The electronics of a palm-sized quadcopter need a carrier that also ties its four arms together between two shells; each motor may lift with 0.09 N. From the craft's centre, with the camera facing -y, four 6 mm motors located by the upper shell stand at (±16, ±16) mm with two 0.4 mm leads rising 4.25 mm inward of each axis and 1.7 mm apart, 2.4 mm spigots stand 15.4 mm out on the diagonals, and a switch has two 0.75 mm pegs at (8.78, ±1.5) mm. The upper shell has hollow flanks of 14.9 mm radius centred 25.6 mm out on the x and y axes and round ends of 4.6 mm radius at the motors, the camera's back is at y = -9.5 mm beside a 10 mm wide joint of the shells, battery leads are 1 mm and an antenna wire 0.5 mm thick over their insulation, for 200,000 a year.

A circuit board is needed anyway, so its own laminate does the structural work: 0.8 mm glass epoxy, routed to an X. Across the 2.6 mm spigot hole about 3.8 mm of arm remains. A lift of 0.09 N acting 7.2 mm further out gives 0.65 N mm and about 1.6 MPa there, which is very little for FR4.

The hollow edges stay 0.25 mm inside the upper shell's skin. Round tips of 4.55 mm radius surround each motor, with a 6.5 mm hole that leaves the can 0.25 mm free all round, so the board never competes with the shell that locates it. The spigots have 0.1 mm a side.

A notch 10.8 mm wide clears the joint of the shells, and its edge backs the camera 0.2 mm behind it. Motor leads get 0.5 mm holes in their own arm, and battery leads 1 mm holes near the left flank. The battery leads and the antenna wire are as thick as their holes, so only their bared ends go in.

CAD program (CadQuery, mm):

```python
"""Flight board."""

import math
import cadquery as cq

MOTOR_SQUARE = 32
ARM = MOTOR_SQUARE / math.sqrt(2)  # middle to motor axis
ARMS = {"front left": -45, "front right": -135, "rear right": 135, "rear left": 45}
BOARD_T = 0.8
FLANK_CENTRE, FLANK_R = 25.6, 14.9  # the hollow arc between two arms
BODY_R = 21  # the arms end inside the round tips
TONGUE_W = 10  # the shells meet here, in a notch of the board
SCREW_AT = 15.4
SPIGOT_HOLE = 2.6
MOTOR_D = 6
MOTOR_HOLE = MOTOR_D + 0.5
CAMERA_BACK = -9.5
BOARD_INSET, BOARD_TIP_R = 0.25, 4.55
MOTOR_PAD = (4.25, 0.85, 0.5)  # from the motor's axis, to each side, hole
CELL_PAD = (8.5, 5.5, 1)  # x, y to each side, hole
ANTENNA_PAD = (-9.3, 5.9, 0.5)  # x, y, hole
SWITCH_X = 10.05
SWITCH_PEGS = (SWITCH_X - 1.27, 1.5, 0.9)  # x, y to each side, hole


def polar(along, angle, across=0):
    """The point at that distance along an arm, and across it."""
    c, s = math.cos(math.radians(angle)), math.sin(math.radians(angle))
    return (along * c - across * s, along * s + across * c)


def motor_pad(name, side):
    return polar(ARM - MOTOR_PAD[0], ARMS[name], side * MOTOR_PAD[1])


def board_frame():
    """The X-shaped frame, with the camera's notch."""
    frame = (
        cq.Workplane("XY")
        .circle(BODY_R)
        .extrude(BOARD_T)
        .polarArray(FLANK_CENTRE, 0, 360, 4)
        .circle(FLANK_R + BOARD_INSET)
        .cutBlind(BOARD_T)
        .polarArray(ARM, 45, 360, 4)
        .circle(BOARD_TIP_R)
        .extrude(BOARD_T)
        .edges("|Z")
        .filter(lambda e: ARM - 4 < math.hypot(e.Center().x, e.Center().y) < ARM - 2)
        .fillet(1)
    )
    notch = (
        cq.Workplane("XY")
        .box(TONGUE_W + 0.8, 8, 3 * BOARD_T)
        .edges("|Z")
        .fillet(0.5)
        .translate((0, CAMERA_BACK + 0.2 - 4, BOARD_T / 2))  # this edge backs the camera
    )
    return frame.cut(notch)


result = (
    board_frame()
    .faces(">Z")
    .workplane(origin=(0, 0, 0))
    .polarArray(ARM, 45, 360, 4)
    .hole(MOTOR_HOLE)
    .polarArray(SCREW_AT, 45, 360, 4)
    .hole(SPIGOT_HOLE)
    .pushPoints([motor_pad(name, side) for name in ARMS for side in (1, -1)])
    .hole(MOTOR_PAD[2])
)
for x, y, d in (CELL_PAD, SWITCH_PEGS):
    result = result.pushPoints([(x, y), (x, -y)]).hole(d)
result = result.pushPoints([ANTENNA_PAD[:2]]).hole(ANTENNA_PAD[2])
```
